Design the underside of a 350 mm round robot vacuum and mop; 100,000 a year. Datum: robot centre, x aft, y left, z from lid to floor (floor at 82).

Five chassis bosses take 2.9 mm screws: (−112, ±71.5) at z 64.5, (95, 0) at 66.8, (55, ±125.5) at 55.5.

These pass through:
- roller head, x −58 to 0, y ±99
- wheels, x −42 to 39, |y| 108 to 130, and to 143 where x is under 21
- caster, 44.6 mm round, (−128.5, 0)
- brush collar, 31.4 mm, (−98, −106.5); its arms turn at z 71
- charging towers, 22 x 27.5, (−123.5, ±43.5)
- sensor windows, 27.6 x 9.1, radius 156.5 at ±16.5° from the nose and 160 at ±66.5°
- nozzles, 4.8 mm, x 82.5, y 0 and ±45

A mop plate slides on from behind; its hooks run under edges at |y| 109 to 111.5, z 63.

Behind x 13 the top shell's wall surrounds the cover, at an inner radius of 172.5. Ahead of that the bumper's strip, its face at z 56.2, slides 4 mm aft; the cover must keep it from dropping at (−128, ±88) and (−22, ±163). The battery, 210 g, presses on the cover through foam, and the roller head hangs on it when the robot is lifted. A label, 49 x 97 mm, is glued on at x 8 to 57, y ±48.5.

The cover is wide, thin and full of openings, it gets wet, and it carries little load. That suits injection-moulded ABS with a wall of about 3 mm.

Its middle lies at z 72, 10 mm off the floor. From a radius of 127 mm it slopes up toward the rim, so it rides onto a rug instead of butting against it. Round the brush it sinks into a shallow dish, 6.5 mm deep, where the arms can turn.

Openings follow their neighbours closely to keep dirt out: 1 mm round the roller head and about 0.7 mm round the caster.

The mop plate hangs from two lips 2 mm thick. Each lip has a window beneath it, so the mould's core forms the undercut and no slide is needed. A 0.6 mm bump in each groove holds the plate, and two blocks stop it. The screw heads sit in recesses. A 6 mm hole at (−70, −75) drains spilt water from the cover's flat inside floor. Nearer the brush, on the flank of its dish, it would lie over 3 mm above that floor and miss the water. A 3.5 mm hole would be too small: surface tension can hold a few millimetres of water above it.

The model, in CadQuery:

```python
"""Bottom cover, drawn belly up: "down" and "beneath" mean toward the lid."""

import math
import cadquery as cq


def polar(r, angle, centre=(0, 0)):
    return (centre[0] + r * math.cos(math.radians(angle)), centre[1] + r * math.sin(math.radians(angle)))


def both(*points):
    """Each point and its mirror image on the other side of the centre line."""
    return [(x, side * y) for x, y in points for side in (1, -1)]


def ahead(r, bearing):
    """A point at a bearing from straight ahead, positive to the left."""
    return polar(r, 180 - bearing)


THIN = 2.0
DRAFT = 1.0
CLEAR = 3.2
BELLY_Z = 72
RECESS_Z = 60.5
SKIRT_Z = 57.2
COVER_T = 3
COVER_FRONT_R, COVER_REAR_R, SPLIT_X = 167, 172, 13.5
BELLY = [(176, 59.6), (166, 63.6, 12), (127, BELLY_Z, 60), (0, BELLY_Z)]  # radius, height, blend
MOP_STEP_X, MOP_RAIL, MOP_LIP_Z = 44, (66.5, 96, 108, 111.5), (63, 65)
COVER_SCREWS = [(-112, 71.5, 66.5), (-112, -71.5, 66.5), (95, 0, 68.8), (55, 125.5, 57.5), (55, -125.5, 57.5)]  # x, y, seat
DRAIN = (-70, -75)  # on the flat floor, clear of the brush's dish
LABEL = (8, 57, -48.5, 48.5)
LABEL_R = 3
LABEL_CLIP = 4
PORT_X, PORT_Y = 82.5, (-45, 0, 45)
PAD_AT = both((-123.5, 43.5))
PAD_T = 0.4
PAD_Z = 69.2
PAD_FRAME = (22, 27.5)
PAD_RECESS_Z = 67.8
CLIFFS = [(156.5, 16.5), (156.5, -16.5), (160, 66.5), (160, -66.5)]  # radius, bearing
CLIFF_L = 28
CLIFF_W = 9.5
STRIP_Z = 56.2
REST_PEGS = both(ahead(153, 33))
END_PEGS = both(ahead(157, 82))
WHEEL_OPENING = [(-42.5, 107.5), (39.5, 107.5), (39.5, 130.5), (21.5, 130.5), (21.5, 144), (-42.5, 144)]
CASTER_AT = (-128.5, 0)
CASTER_WELL_D = 46
GUARD_OPENING = (-59, 1, -100, 100)
BRUSH_AT = (-98, -106.5)
DISH_R = 38
DISH_Z = 65.5
BRUSH_OPENING_D = 32.5


def rect(x0, x1, y0, y1):
    return [(x0, y0), (x1, y0), (x1, y1), (x0, y1)]


def around(at, length, width):
    return rect(at[0] - length / 2, at[0] + length / 2, at[1] - width / 2, at[1] + width / 2)


def grown(box, by):
    return (box[0] - by, box[1] + by, box[2] - by, box[3] + by)


def outline(points, r=0, plane="XY", z=0):
    """A polygon; a third number on a point is the radius of that corner, r that of the others."""
    wp = cq.Workplane(plane, origin=(0, 0, z))
    for i, p in enumerate(points):
        corner = start = cq.Vector(*p[:2])
        radius = p[2] if len(p) > 2 else r
        if radius:
            back = (cq.Vector(*points[i - 1][:2]) - corner).normalized()
            on = (cq.Vector(*points[(i + 1) % len(points)][:2]) - corner).normalized()
            half = back.getAngle(on) / 2
            start = corner + back * (radius / math.tan(half))
            middle = corner + (back + on).normalized() * (radius / math.sin(half) - radius)
            end = corner + on * (radius / math.tan(half))
        wp = wp.lineTo(start.x, start.y) if i else wp.moveTo(start.x, start.y)
        if radius:
            wp = wp.threePointArc(middle, end)
    return wp.close()


def flipped(points):
    return [(p[0], -p[1], *p[2:]) for p in points]


def pad(points, z0, z1, draft=DRAFT, r=0):
    """Extrudes an outline from z0 to z1; with draft it narrows on the way."""
    return outline(points, r, z=z0).extrude(z1 - z0, taper=draft)


def disc(d, at, z0, z1, draft=DRAFT):
    return cq.Workplane("XY", origin=(*at, z0)).circle(d / 2).extrude(z1 - z0, taper=draft)


def turn(profile, at=(0, 0)):
    """Revolves a profile of (radius, height) about an upright axis through a point."""
    return outline(profile, plane="XZ").revolve(360, (0, 0, 0), (0, 1, 0)).translate((*at, 0))


def cliff_shape():
    """A cliff window: straight toward the rim, rounded toward the centre."""
    x, y = CLIFF_W / 2, CLIFF_L / 2
    return [(x, -y, 0.6), (x, y, 0.6), (-x, y - 1.5, 7.5), (-x, 1.5 - y, 7.5)]


def pad_recess(less):
    """The floor round the left charging pad: it runs out toward the nose, and keeps clear of the caster's well."""
    (x, y), margin = PAD_AT[0], 2.5 + 0.6 * less
    rear, inner, outer = x + PAD_FRAME[0] / 2 + margin, y - PAD_FRAME[1] / 2 - margin, y + PAD_FRAME[1] / 2 + margin
    return [(rear, inner, margin + 2), (rear, outer, margin + 2), (-160, outer), (-160, inner - 14), (CASTER_AT[0] - 7.5, inner, 25)]


def label_corners(more=0):
    x0, x1, y0, y1 = grown(LABEL, more)
    return [(x0 + LABEL_CLIP, y0), (x1, y0, LABEL_R + more), (x1, y1, LABEL_R + more), (x0, y1, LABEL_R + more), (x0, y0 + LABEL_CLIP)]


def mop_recess(less):
    """The room for the mop plate: all that lies behind the step and outside the raised middle."""
    floor, top = RECESS_Z - less, BELLY_Z + 3
    x0, y0 = MOP_RAIL[0] - less, MOP_RAIL[2] + 0.5 - less
    x1, y1 = 125 - less / 2, MOP_RAIL[2] - 1.5 - less
    flank = [(178 - less, 50 - less), (x1, y1, 68 + less), (2 * x0 - x1, 2 * y0 - y1)]
    step = [(MOP_STEP_X + 3.3 - less, floor - 1), (190, floor - 1), (190, top), (MOP_STEP_X - 0.8 - less, top)]
    return (
        pad(rect(MOP_STEP_X - 4, 185, -185, 185), floor, top, 0)
        .cut(pad(rect(0, x0, less - 120, 120 - less), floor, top, 2))
        .cut(pad(flank + flipped(flank)[::-1], floor, top, 2))
        .intersect(outline(step, plane="XZ").extrude(190, both=True))
    )


def belly(less):
    """The underside as a solid: its outer face, or with less the room beneath it."""
    low, top = SKIRT_Z - less, BELLY_Z + 3
    wing = [(180, 176), (SPLIT_X + 2 + less, 176), (SPLIT_X - 4 + less, 165)]
    rim = (
        disc(2 * (COVER_REAR_R - less), (0, 0), low, top, 2)
        .intersect(pad(wing + flipped(wing)[::-1], low, top, 2))
        .union(disc(2 * (COVER_FRONT_R - less), (0, 0), low, top, 2))
    )
    dish = [(0, DISH_Z - less), (DISH_R - 14, DISH_Z - less, 22), (DISH_R + 3, BELLY_Z + 1.4 - less), (0, BELLY_Z + 1.4 - less)]
    recess = pad(pad_recess(less), PAD_RECESS_Z - less, top, -25)
    return (
        turn([(0, low), (BELLY[0][0], low), *[(r, z - less, *blend) for r, z, *blend in BELLY]])
        .intersect(rim)
        .cut(recess)
        .cut(recess.mirror("XZ"))
        .cut(mop_recess(less))
        .cut(turn(dish, BRUSH_AT))
    )


top, under = BELLY_Z + 3, BELLY_Z - COVER_T
rail_x0, rail_x1, rail_y0, rail_y1 = MOP_RAIL
cover = belly(0).cut(belly(COVER_T))

# the mop plate slides in from the rear, under two lips and over a detent behind each, up to two stops
rail = pad(rect(rail_x0 - 1, rail_x1, rail_y0 - 0.6, rail_y1), RECESS_Z - 0.5, MOP_LIP_Z[1], r=0.8)
groove_z = RECESS_Z - COVER_T - 0.5
groove = pad(rect(rail_x0 + 1.5, rail_x1 + 0.3, rail_y0 + 0.6, rail_y1 + 0.2), groove_z, MOP_LIP_Z[0]).cut(
    disc(4, (rail_x1 - 6, rail_y0 - 0.8), groove_z, MOP_LIP_Z[0], -DRAFT)
)
stop = pad([(61, 119), (66, 119), (63.5, 126, 0.8), (61, 126, 0.8)], RECESS_Z - 0.5, 70)
cover = cover.union(rail).union(rail.mirror("XZ"))
cover = cover.cut(groove).cut(groove.mirror("XZ"))
cover = cover.union(stop).union(stop.mirror("XZ"))

for x, y, seat in COVER_SCREWS:
    cover = cover.union(disc(10.4, (x, y), seat + (1.5 if seat < RECESS_Z or x > 0 else 2.6), seat - THIN))
    cover = cover.cut(turn([(0, seat - 3), (CLEAR / 2, seat - 3), (CLEAR / 2, seat), (3.2, seat), (3.4, top), (0, top)], (x, y)))

for pegs, beside in ((REST_PEGS, 4.5), (END_PEGS, 7.3)):  # ribs that keep the bumper strip down
    for x, y in pegs:
        at = (x, y + math.copysign(beside, y))
        cover = cover.union(pad(around(at, 7, 1.8), BELLY[1][1] - 1.2 + (BELLY[1][0] - math.hypot(*at)) * 0.215, STRIP_Z + 0.3))

cover = cover.cut(pad(rect(*GUARD_OPENING), under - 1, top, -2, r=1.5))
wheel = pad(WHEEL_OPENING, RECESS_Z, top, -DRAFT, r=2)
cover = cover.cut(wheel).cut(wheel.mirror("XZ"))
cover = cover.cut(disc(CASTER_WELL_D - 0.3, CASTER_AT, RECESS_Z, top, -DRAFT))
cover = cover.cut(disc(BRUSH_OPENING_D - 0.2, BRUSH_AT, RECESS_Z - 1, top, -DRAFT))

for at in PAD_AT:  # low frames round the charging pads
    cover = cover.union(pad(around(at, PAD_FRAME[0] + 3, PAD_FRAME[1] + 3), PAD_Z + PAD_T - 0.2, PAD_RECESS_Z - 1, -15, r=3.3))
    cover = cover.cut(pad(around(at, PAD_FRAME[0] + 0.6, PAD_FRAME[1] + 0.6), 62, top, -DRAFT, r=2.3))

for r, bearing in CLIFFS:
    window = pad(cliff_shape(), SKIRT_Z - 1, top, -DRAFT)
    cover = cover.cut(window.rotate((0, 0, 0), (0, 0, 1), 180 - bearing).translate((*ahead(r, bearing), 0)))

for y in PORT_Y:
    cover = cover.cut(
        turn([(0, under - 1), (2.6, under - 1), (2.6, BELLY_Z - 0.6), (3.6, BELLY_Z + 0.4), (0, BELLY_Z + 0.4)], (PORT_X, y))
    )
cover = cover.cut(disc(6, DRAIN, 62, top, 0))  # wide enough that surface tension doesn't hold the water
cover = cover.cut(pad(label_corners(0.4), BELLY_Z + 1, BELLY_Z - 0.3, 0))

result = cover
```
